- Insulates one coil side from the steel stack of a servo motor's stator.
- Datum: motor axis, and the front of the stack, which is 178 mm long within 0.5.
- The slot runs between two parallel-sided teeth. It is 3.86 mm wide at radius 19 and 7.21 mm at its floor, radius 28.5, where the corners have a radius of 1.5. Towards the axis it opens through a mouth 1.8 mm wide.
- It has to hold 25 turns of 0.9 mm enamelled wire, wound beforehand and drawn in through the mouth from one end of the stack, and a separate wedge that is pushed in with them and shuts the mouth. The wedge is a U, whose legs lie inside the liner's down to radius 22.8.
- The wires bend sideways just outside the stack, over its sharp edges.
- 320 V bus; winding at up to 150 °C; later soaked in varnish.
- 18,000 a year.

The liner must be thin, tough against sliding wire, and good for more than 150 °C. Aramid paper of class H meets all three; card would char. At 0.25 mm it takes little of the slot's width.

It is one strip, cut to size and creased hot to the slot's floor and flanks. Pinched together it slides in from the end, then springs open against the teeth. No glue is needed until the varnish, but the tool that draws the coils in must hold the liner endways against their drag.

The legs reach in to radius 19.3, just under the tooth tips. The wedge covers the last 0.3 mm and laps 3.5 mm inside the legs, so with both in place no bare tooth faces the wire. The liner itself leaves the mouth open for the coils to be drawn in. The floor corners follow the slot's radius with 0.03 mm of play, which keeps room for copper.

The strip is 184 long and stands 3 mm out of each end, so the wires turn over paper and not over the stack's edge.

CAD program (CadQuery, mm):

```python
"""Slot liner. Lies in the slot on +x, with its legs up under the tooth tips; z = 0 is the front of the stack."""

import math
import cadquery as cq

SHEET, SHEETS = 0.5, 356  # stacked to length within 0.5 under the press, with a few sheets more or less
STACK_L = SHEET * SHEETS
SLOTS = 18
SLOT_PITCH = 360 / SLOTS
TOOTH_W = 2.8
SLOT_TOP = 19
SLOT_FLOOR = 28.5
SLOT_FLOOR_R = 1.5
PAPER_T, PAPER_PLAY, PAPER_OUT = 0.25, 0.03, 3  # liner and wedge stand out of both ends of the stack
LINER_TOP = 19.3
LINER_INSET = PAPER_PLAY  # from the teeth


def slot_half_width(x, inset=0):
    """Half the width of a slot between two parallel-sided teeth, at x from the axis."""
    half = math.radians(SLOT_PITCH / 2)
    return x * math.tan(half) - (TOOTH_W / 2 + inset) / math.cos(half)


def slot_prism(top, inset):
    floor = SLOT_FLOOR - inset
    half0, half1 = slot_half_width(top, inset), slot_half_width(floor, inset)
    return (
        cq.Workplane("XY", origin=(0, 0, -PAPER_OUT))
        .polyline([(top, -half0), (floor, -half1), (floor, half1), (top, half0)])
        .close()
        .extrude(STACK_L + 2 * PAPER_OUT)
        .edges("|Z")
        .edges(">X")
        .fillet(SLOT_FLOOR_R - inset)
    )


outside = slot_prism(LINER_TOP, LINER_INSET)
inside = slot_prism(SLOT_TOP, LINER_INSET + PAPER_T)
liner = outside.cut(inside)

result = liner
```
